- Carries a torch-cleaning station ahead of a robot's carriage, so that it travels with the arm.
- Datum: the front one of two tapped M10 holes in the carriage plate, 25 thick. The second is 150 behind it. The plate's front edge is 150 ahead.
- Station and shelf weigh 16 kg together. Their centre lies 878 ahead of the datum, about 0.2 m above the support. Over the support the shelf is 226 long, and it is welded on.
- A pedestal stands 97 to the inner side of the line of holes.
- When the carriage hits its buffers, everything slows at 20 m/s².
- Two thin leads run along it to the station.
- 100 a year; it must unbolt from above.

This is a cantilever of 728 from the plate's edge. A square tube of 50 with 3 walls, sawn from S235, is 1,170 long and reaches under nearly the whole shelf. Station, shelf and its own weight bend it with about 130 N m, or 17 MPa, and the end sinks about 0.7. A buffer stop adds some 60 N m, which is still far from yield.

The screws must not crush the tube. Each hole is 18 wide in the upper wall and 11 in the lower, so the M10's head drops through and clamps the lower wall alone. The flat sides also let cable ties hold the leads.

The model, in FreeCAD:

```python
"""Outrigger. X points to the rear and Z up, from the tube's centre: the front screw hole, the brief's datum, lies at x = 395, and the carriage plate's top at z = -25.
BOOM_FRONT, BOOM_REAR and BOOM_SCREWS count from the robot's turning axis, 30 behind that hole."""

import FreeCAD as App
import Part
from FreeCAD import Vector

BOOM = 50
BOOM_WALL = 3
BOOM_FRONT = -1010
BOOM_REAR = 160
BOOM_SCREWS = (-30, 120)
CLEAR = {3: 3.4, 4: 4.5, 5: 5.5, 6: 6.6, 8: 9, 10: 11, 12: 13.5, 16: 18}


def rounded_bar(w, h, r, length):
    """A solid bar along X, centred on the origin, with its long edges rounded."""
    bar = Part.makeBox(length, w, h, Vector(-length / 2, -w / 2, -h / 2))
    return bar.makeFillet(r, [e for e in bar.Edges if e.BoundBox.XLength > length / 2])


def box_tube(w, h, wall, length):
    """A length of hollow section along X, w wide and h high, with corners of twice its wall."""
    outer = rounded_bar(w, h, 2 * wall, length)
    inner = rounded_bar(w - 2 * wall, h - 2 * wall, wall, length)
    return outer.cut(inner)


middle = (BOOM_FRONT + BOOM_REAR) / 2
boom = box_tube(BOOM, BOOM, BOOM_WALL, BOOM_REAR - BOOM_FRONT)
for x in BOOM_SCREWS:
    boom = boom.cut(Part.makeCylinder(CLEAR[10] / 2, BOOM + 2, Vector(x - middle, 0, -BOOM / 2 - 1)))
    # the screw's head passes the upper wall
    boom = boom.cut(Part.makeCylinder(9, BOOM_WALL + 2, Vector(x - middle, 0, BOOM / 2 - BOOM_WALL - 1)))

result = boom
Part.show(result)
```
